In the gearbox of a small floor robot, this compound gear takes the drive from a 12-tooth nylon pinion and passes it to a 42-tooth nylon gear, slowing it 3.5:1 each time; both mates are module 0.5 with 20° flanks, the pinion shifted out by 0.3 module and the gear in by as much, and lie 13.5 mm from its axis. Measured up from the underside of the 42-tooth gear, that gear's teeth span 0 to 3 mm, the pinion's 1.5 to 6.9, a bearing face lies at −0.7, and the 2 mm knurled steel shaft that must turn with the part has a 3.4 mm collar whose underside is at 6.1. It runs greased at 357 rpm, a stalled motor can load its output teeth with 34 mN m for 2 seconds, and 200,000 are made a year.

Two reductions of 3.5:1 at 13.5 mm call for 42 teeth on the input side and 12 on the output side, in one piece. I mould it in acetal, which runs well against nylon.

Twelve teeth would be undercut, so they are shifted out by 0.3 module and the 42 shifted in by the same, which keeps the centre distance. In a stall the small teeth carry 34/3 = 11 N. Over 3 mm of face, with a form factor of 0.3, that is about 25 MPa.

The large teeth span 3.7 to 6.7, above the output gear. Their wheel is hollowed to a 1.5 mm web, so that it cools evenly and stays round.

The 1.98 mm bore grips the knurl over 6.3 mm. The hub stops at 6.1, under the collar, so pressing needs no gauge. The lower end keeps 0.2 from the bearing face.

CAD program (CadQuery, mm):

```python
"""Third gear, the same way up as in the brief. The brief's zero, the underside of the 42-tooth gear that it drives, lies at z = 30.5 (Z_LOW)."""

from math import acos, cos, degrees, pi, radians, sin, tan
import cadquery as cq


def polar(r, angle):
    return r * cos(radians(angle)), r * sin(radians(angle))


THIN = 1.5
LEAD = 0.3
PRESS = 1.98
COLLAR_T = 0.8
MODULE = 0.5
SHIFT = 0.3
BACKLASH = 0.08
PINION_Z = 12
THIRD_Z = 42
FACE = 3
Z_LOW = 30.5
Z_HIGH = 34.2
Z_HUBS = 37.4
THIRD_HUB_D = 6.4
Z_COLLAR = Z_HUBS - COLLAR_T


def flank(teeth, module, shift):
    """An involute flank of 20 degrees, from root to tip: radius, and half the tooth's angle there."""
    r, pressure = module * teeth / 2, radians(20)
    base, root, tip = r * cos(pressure), r - module * (1.25 - shift), r + module * (1 + shift)
    half = (module * (pi / 2 + 2 * shift * tan(pressure)) - BACKLASH) / (2 * r) + tan(pressure) - pressure
    radii = [root, base, base + 0.4 * (tip - base), tip]
    return [(rho, degrees(half - tan(a) + a)) for rho in radii for a in [acos(min(base / rho, 1))]]


def toothed(teeth, side, z=0):
    """The outline of a wheel from one flank, with a tooth on +x."""
    pitch = 360 / teeth
    root, half = side[0]
    wire = cq.Workplane("XY", origin=(0, 0, z)).moveTo(*polar(root, half - pitch))
    for k in range(teeth):
        up, down = ([polar(r, k * pitch + way * a) for r, a in side] for way in (-1, 1))
        wire = (
            wire.lineTo(*up[0])
            .lineTo(*up[1])
            .threePointArc(up[2], up[3])
            .lineTo(*down[3])
            .threePointArc(down[2], down[1])
            .lineTo(*down[0])
        )
    return wire.close()


def spur(teeth, z0, z1, shift):
    return toothed(teeth, flank(teeth, MODULE, shift), z0).extrude(z1 - z0)


def wheel(teeth, z, hub, hub_top):
    """A spur wheel, hollowed from above to a web between its rim and hub."""
    rim = MODULE * teeth / 2 - 2
    hollow = (
        cq.Workplane("XZ")
        .polyline([
            (0, hub_top),
            (hub / 2, hub_top),
            (hub / 2, z + THIN),
            (rim, z + THIN),
            (rim + 0.1, z + FACE),
            (0, z + FACE),
        ])
        .close()
        .revolve(360, (0, 0), (0, 1))
    )
    return spur(teeth, z, z + FACE, -SHIFT).cut(hollow)


def make_third_gear():
    return (
        wheel(THIRD_Z, Z_HIGH, THIRD_HUB_D, Z_COLLAR)  # the hub ends under the shaft's collar
        .union(spur(PINION_Z, Z_LOW - 0.5, Z_HIGH, SHIFT))
        .copyWorkplane(cq.Workplane("XY", origin=(0, 0, Z_COLLAR)))
        .cskHole(PRESS, PRESS + 2 * LEAD, 90)
    )


result = make_third_gear()
```
